Above the scanners of a warehouse robot lies a steel top plate, its upper face 265 mm from the floor, which needs a white cover against dust and dropped items; 600 are wanted a year. The scanners must see out below 238 mm, the lifting frame comes down to 281 mm, and, measured from the base's middle (y rearward), four guides with 42 mm square flanges rise to 273 mm at x ±144, y ±207 and must stay open to the deck's rubber stops. A steel column 197 wide and 49 deep stands with its front at y -326, fuses and boards are serviced through the middle between y -209 and 215, and a stop button and a power switch with 16 mm threads face rearward at x ±65, 262 mm up. Sixteen M4 standoffs, 10 mm high, stand on the plate for the cover and its lids: eight at x ±115, y ±318 and x ±185, y ±235, and eight at x ±93, y -200, 18, 42 and 215.

Only 43 mm lie between the scanners' view and the lowered frame. The cover uses 40 of them, from 238 to 278 mm, and so leaves 3 mm under the frame.

At 426 x 678 mm an injection mould would cost too much for 600 a year, so the tray is thermoformed from ABS to a 3 mm wall. Its sides lean in by 3 degrees to release, with 85 mm corners and a 5 mm edge radius.

A router cuts the openings:
- four squares of 48 mm, 3 mm clear of each guide's flange;
- one slot for the column, with 1.2 mm of play at each side;
- a hatch 170 mm wide for service.

The rear wall gets two 16.5 mm holes for the switches. Sixteen 5 mm holes take M4 screws, eight for the cover and eight for lids over the hatch; the extra size absorbs the forming's spread.

The model, in CadQuery:

```python
"""Top cover. Its lower edge is at z = 0, 238 mm above the floor; x and y run from the base's middle, y rearward."""

import math
import cadquery as cq

SKIN = 3
SKIN_HOLE = 5
FORM_DRAFT = 3  # the upright walls lean in to leave the forming tool
COVER_W, COVER_L, COVER_R, COVER_Z, COVER_TOP, COVER_EDGE = 426, 678, 85, 238, 278, 5
COVER_CUT = 48
COVER_SCREWS = [(sx * x, sy * y) for x, y in ((115, 318), (185, 235)) for sx in (-1, 1) for sy in (-1, 1)]
REAR_SWITCH_X, REAR_SWITCH_Z = 65, 262  # level with the top plate
PANEL_HOLE = 16.5  # the stock drill next to the 16.2 of IEC 60947-5-1
LID_YS, LID_FRONT_LAP = (-214, 30, 230), 5  # ends of the two lids: the front one lifts out through the lowered lift frame
LID_SCREWS = [(s * 93, y) for y in (-200, 18, 42, 215) for s in (-1, 1)]  # their heads lie in the lift frame's bays
POST_X = 144
POST_Y = 207
COLUMN_W = 200
COLUMN_T = 1.2
HATCH_W, HATCH_L, HATCH_R = 170, 430, 8  # with deck and front lid off, the fuses and boards lie open through it and the lift frame
SPINE_Y = -326
SPINE_D = 49
SPINE_PLAY = 0.5  # on each side, between the steel column and the sheet skins round it, which are 200 wide outside
SPINE_W = COLUMN_W - 2 * (COLUMN_T + SPINE_PLAY)
SIDES = (-1, 1)
REACH = 12


def tan(angle):
    return math.tan(math.radians(angle))


def sin(angle):
    return math.sin(math.radians(angle))


def cos(angle):
    return math.cos(math.radians(angle))


def four(x, y, about=(0, 0)):
    """The corners of a rectangular pattern."""
    return [(about[0] + sx * x, about[1] + sy * y) for sy in SIDES for sx in SIDES]


def holes(places, d, plane):
    """Holes through the wall that lies at this plane."""
    return cq.Workplane(plane).pushPoints(places).cylinder(2 * REACH, d / 2)


def cutout(places, w, h, r, plane):
    """Rounded cut-outs through the wall that lies at this plane."""
    return cq.Workplane(plane).pushPoints(places).box(w, h, 2 * REACH).edges("|Z").fillet(r)


REAR_PANEL = cq.Plane(
    origin=(0, COVER_L / 2 - (REAR_SWITCH_Z - COVER_Z) * tan(FORM_DRAFT), REAR_SWITCH_Z - COVER_Z),
    xDir=(1, 0, 0),
    normal=(0, cos(FORM_DRAFT), sin(FORM_DRAFT)),
)
POSTS = four(POST_X, POST_Y)


def cover_form(inset=0, below=0):
    high = COVER_TOP - COVER_Z - inset
    start = inset - below * tan(FORM_DRAFT)
    base = (
        cq.Sketch()
        .rect(COVER_W - 2 * start, COVER_L - 2 * start)
        .vertices()
        .fillet(COVER_R - start)
    )
    return (
        cq.Workplane("XY", origin=(0, 0, -below))
        .placeSketch(base)
        .extrude(high + below, taper=FORM_DRAFT)
        .faces(">Z")
        .edges()
        .fillet(COVER_EDGE - inset)
    )


top = cq.Plane(origin=(0, 0, COVER_TOP - COVER_Z), xDir=(1, 0, 0), normal=(0, 0, 1))
hatch_front, hatch_rear = LID_YS[0] + LID_FRONT_LAP, HATCH_L / 2
hatch = cutout([(0, (hatch_front + hatch_rear) / 2)], HATCH_W, hatch_rear - hatch_front, HATCH_R, top)
spine = cutout([(0, SPINE_Y + SPINE_D / 2 - 1)], SPINE_W + 2.4, SPINE_D + 8, 5.5, top)

cover = (
    cover_form()
    .cut(cover_form(SKIN, 1))
    .cut(cutout(POSTS, COVER_CUT, COVER_CUT, 5.5, top))
    .cut(hatch)
    .cut(spine)
    .cut(holes(COVER_SCREWS + LID_SCREWS, SKIN_HOLE, top))
    .cut(holes([(s * REAR_SWITCH_X, 0) for s in SIDES], PANEL_HOLE, REAR_PANEL))
)

result = cover
```
